On top of each of the robot's two hollow rack posts we need a mount for a screwed fitting: an antenna's gland on one, a blanking plug on the other.

Datum: the upper face of the post's steel cap, on the post's axis.
- The cap is 4 mm thick with an 18.5 mm hole.
- The fittings have an M20 × 1.5 male thread, 9 mm long, and must seat 44 mm above the datum, level with the top of the load rails.
- The rails slope down to front and rear at 23°, and their round notch of 27 mm diameter is cut square to the slope. Seen from above, it leaves a space at the cap 27 mm wide across the robot, but only 24.9 mm along it.
- The antenna's cable runs down inside, and its 10 mm plug has to pass.

Someone will grab the antenna: allow 50 N at 181 mm above the fitting's seat. Outdoors, painted with the rack. 240 a year.

This is a round part with a thread at one end and a spigot at the other, so it is turned from bar. S235 lets it be welded to the steel cap.

The body is 24 mm in diameter, which leaves a 2 mm wall outside the M20 thread. Its gap to the rails is 1.5 mm at the side, but only 0.4 mm to front and rear; the spigot can shift by 0.25 mm in its hole, so the body still clears them. Pulling the antenna with 50 N puts about 10 N m on the foot of that wall, some 14 MPa.

The thread is 14 mm deep with 4 mm of run-out below, so a 9 mm fitting seats before it bottoms. Under that, a 14 mm bore passes the 10 mm plug.

The 18 mm spigot is 6 mm long. It drops through the cap's 18.5 mm hole and centres the socket, while the shoulder rests on the cap for the weld.

The model, in build123d:

```python
"""Post socket."""

from build123d import *

LEAD = 0.5  # lead-in chamfers
SOCKET_D, SOCKET_L, SOCKET_SPIGOT_D, SOCKET_SPIGOT_L, SOCKET_BORE, SOCKET_THREAD = 24, 44, 18, 6, 14, 14
GLAND_THREAD, GLAND_PITCH = 20, 1.5


def turned(points):
    """Half section about z through (r, z) or (r, z, radius of that corner)."""
    with BuildSketch(Plane.XZ) as section:
        Polygon(*[p[:2] for p in points], align=None)
        for p in points:
            if len(p) > 2:
                fillet(section.vertices().sort_by_distance(p[:2])[0], p[2])
    return section.sketch


def socket_section():
    out, spigot, thread, bore = SOCKET_D / 2, SOCKET_SPIGOT_D / 2, GLAND_THREAD / 2, SOCKET_BORE / 2
    return [(thread, SOCKET_L), (out - 0.3, SOCKET_L), (out, SOCKET_L - 0.3), (out, 0), (spigot, 0), (spigot, LEAD - SOCKET_SPIGOT_L), (spigot - LEAD, -SOCKET_SPIGOT_L), (bore, -SOCKET_SPIGOT_L),
            (bore, SOCKET_L - SOCKET_THREAD - 4), (thread - GLAND_PITCH / 2, SOCKET_L - SOCKET_THREAD - 4), (thread - GLAND_PITCH / 2, SOCKET_L - SOCKET_THREAD), (thread, SOCKET_L - SOCKET_THREAD)]


with BuildPart() as socket:
    revolve(turned(socket_section()), Axis.Z)

result = socket.part
```
